A quadcopter lands on its four arm tips. Each needs a foot that also cushions the tip's end and sides.

- Datum: motor axis; heights from the ground. The arm lies from 4.5 to 8.5 mm.
- The arm's tip ends 15.8 mm outward. It is 16 mm wide at 8.5 mm outward, 21 mm wide at 4.5 mm inward, and narrows to a 9 mm shank at about 22 mm inward.
- The motor sits on the arm's top face, and its spinning ring starts 4.2 mm above that.
- Four M2 screws enter from below on a 12 mm circle, at 45° to the arm. Each has a metal bush against the arm: 3.8 mm diameter, 1.5 mm long, with a 5.5 × 0.4 mm flange at the lower end. Screw heads are 2 mm high.
- Water must drain from a 7 mm hole in the arm on the axis.
- A drop can bring 3 J.
- 4,000 a year.

The foot has to give and then recover, so it is moulded in TPU. At 4,000 a year a two-plate mould pays. It parts 1.5 mm above the sole, and the outer walls lean in by 1.5° on both sides of that line.

The floor fills the 4.5 mm under the arm. Around the tip a wall about 2 mm thick rises level with the arm's top face, and it stays below the spinning ring. Inboard the side walls fall away to the floor. The arm's pocket has 0.1 mm of play.

Each bush sits in a 3.7 mm hole, 0.1 mm tight. The floor above its flange is 1.2 mm thick where the bush leaves 1.1 mm, so the flanges grip the guard while the metal takes the screw's clamp. The pockets keep the screw heads 1 mm above the ground.

A 4 mm drain lies under the motor axis. Two spurs stand out at the sides.

CAD program (build123d, mm):

```python
"""Tip guard. A TPU cup round the arm's tip, with a foot and two spurs."""

import math
from build123d import *

ARM_T = 4
ARM_Z = 4.5
UPPER_Z = ARM_Z + ARM_T
OUTER_BOLT, BOLT_PAD_W = -72, 12.8
ARM_HALF = [(15.8, 4, 4.5), (8.5, 8.2, 10), (-5.5, 10.8, 5), (-15.5, 4.5, 22), (-62, 4.5, 30), (OUTER_BOLT, BOLT_PAD_W / 2, 12)]
ARM_ROOT, ROOT_W, WEDGE_ANGLE, WEDGE_R = -92.5, 9.2, 10, 20  # the root narrows as a wedge and then runs straight
ROOT_BEVEL, ROOT_BEVEL_R, ROOT_CORNER_R = 2.8, 2, 1.2  # the root is bevelled on one corner only
MOTOR_PCD = 12  # standard motor pattern, four M2
GUARD_H = UPPER_Z
GUARD_HALF = [(18.1, 5.3, 6.8), (9.5, 10.3, 12), (0.5, 11.8, 20), (-8, 14.4, 4), (-13.4, 8, 5)]
GUARD_PARTING, GUARD_DRAFT, GUARD_EDGE_R, GUARD_PLAY = 1.5, 1.5, 1.2, 0.1
GUARD_RAMP = (-1.5, -9.5)  # the side walls fall to the floor between these
SPUR = [(4.2, 10, 0), (12.4, 7, 0), (13.3, 15.3, 0.5)]
SPUR_TOP_SLOPE, SPUR_UNDER_SLOPE = 14, 6
BUSH_D, BUSH_L, BUSH_FLANGE_D, BUSH_FLANGE_T, BUSH_GRIP = 3.8, 1.5, 5.5, 0.4, 0.1  # the guard's hole is that much smaller and its floor that much thicker
MOTOR_SCREW_Z = ARM_Z - BUSH_L
HEAD_POCKET_D, HEAD_POCKET_H, DRAIN_D = BUSH_FLANGE_D + 0.2, MOTOR_SCREW_Z + BUSH_FLANGE_T - BUSH_GRIP, 4


def along_arm(half):
    """A whole outline from its half on the +y side."""
    return half + [(x, -y, r) for x, y, r in reversed(half) if y]


def outline(corners):
    """A flat shape through corners (x, y, radius)."""
    points = [(x, y) for x, y, _ in corners]
    if sum(a[0] * b[1] - a[1] * b[0] for a, b in zip(points, points[1:] + points[:1])) < 0:
        points.reverse()
    with BuildSketch() as shape:
        Polygon(*points, align=None)
        for x, y, radius in corners:
            if radius:
                fillet(shape.vertices().sort_by_distance((x, y, 0))[0], radius)
    return shape.sketch


def motor_holes():
    return [tuple(Vector(MOTOR_PCD / 2, 0).rotate(Axis.Z, 45 + 90 * k))[:2] for k in range(4)]


def arm_outline(side_play=0, end_play=0):
    """The whole arm from above. Play would widen and lengthen its root; the guard needs none there."""
    flank, end = ROOT_W / 2 + side_play, ARM_ROOT - end_play
    half = ARM_HALF + [(OUTER_BOLT - (BOLT_PAD_W / 2 - flank) / math.tan(math.radians(WEDGE_ANGLE)), flank, WEDGE_R)]
    nose = [(end + ROOT_BEVEL, flank, ROOT_BEVEL_R), (end, flank - ROOT_BEVEL, ROOT_BEVEL_R), (end, -flank, ROOT_CORNER_R)]
    return outline(half + nose + [(x, -y, r) for x, y, r in reversed(half)])


def drafted(plan, z, height, angle):
    """The plan at z, raised (or sunk, if height is negative) with walls that lean in by angle."""
    start = Plane((0, 0, z), z_dir=(0, 0, height))
    with BuildPart() as block:
        extrude(Pos(0, 0, z) * plan, abs(height), dir=start.z_dir)
        draft([face for face in block.faces() if abs(face.normal_at().Z) < 0.01], start, angle)
    return block.part


def guard_spur():
    root = Vector(*SPUR[0][:2])
    with BuildPart() as spur:
        add([drafted(outline(SPUR), GUARD_PARTING, height, GUARD_DRAFT) for height in (GUARD_H - GUARD_PARTING - 0.1, 0.1 - GUARD_PARTING)])
        split(bisect_by=Plane(root + (0, 0, GUARD_H - 0.3)).rotated((-SPUR_TOP_SLOPE, 0, 0)), keep=Keep.BOTTOM)
        split(bisect_by=Plane(root + (0, 0, 0.3)).rotated((SPUR_UNDER_SLOPE, 0, 0)), keep=Keep.TOP)
    return spur.part


def guard_pins():
    """The screw pockets and the drain under the shaft, drafted toward the sole."""
    low = (Align.CENTER, Align.CENTER, Align.MIN)
    with BuildPart() as pins:
        Cone(DRAIN_D / 2, DRAIN_D / 2 - 0.1, ARM_Z, align=low)
        with Locations(*motor_holes()):
            Cone(HEAD_POCKET_D / 2 + 0.06, HEAD_POCKET_D / 2, HEAD_POCKET_H, align=low)
            Cylinder((BUSH_D - BUSH_GRIP) / 2, ARM_Z, align=low)
    return pins.part


rim, spur = outline(along_arm(GUARD_HALF)), guard_spur()
with BuildPart() as guard:
    add([drafted(rim, GUARD_PARTING, height, GUARD_DRAFT) for height in (GUARD_H, -GUARD_PARTING)])
    with BuildSketch(Plane.XZ):
        add(outline([(25, GUARD_H, 0), (GUARD_RAMP[0], GUARD_H, 8), (GUARD_RAMP[1], ARM_Z, 4), (-20, ARM_Z, 0), (-20, 12, 0), (25, 12, 0)]))
    extrude(amount=20, both=True, mode=Mode.SUBTRACT)
    crown = [face for face in guard.faces() if face.normal_at().Z > 0.5]
    fillet([edge for face in crown for edge in face.edges() if sum(edge in other.edges() for other in crown) == 1], GUARD_EDGE_R)
    fillet(guard.faces().sort_by(Axis.Z)[0].edges(), GUARD_EDGE_R)
    add([spur, spur.mirror(Plane.XZ)])
    add([drafted(offset(arm_outline(), GUARD_PLAY), ARM_Z, ARM_T + 1, -1), guard_pins()], mode=Mode.SUBTRACT)

result = guard.part
```
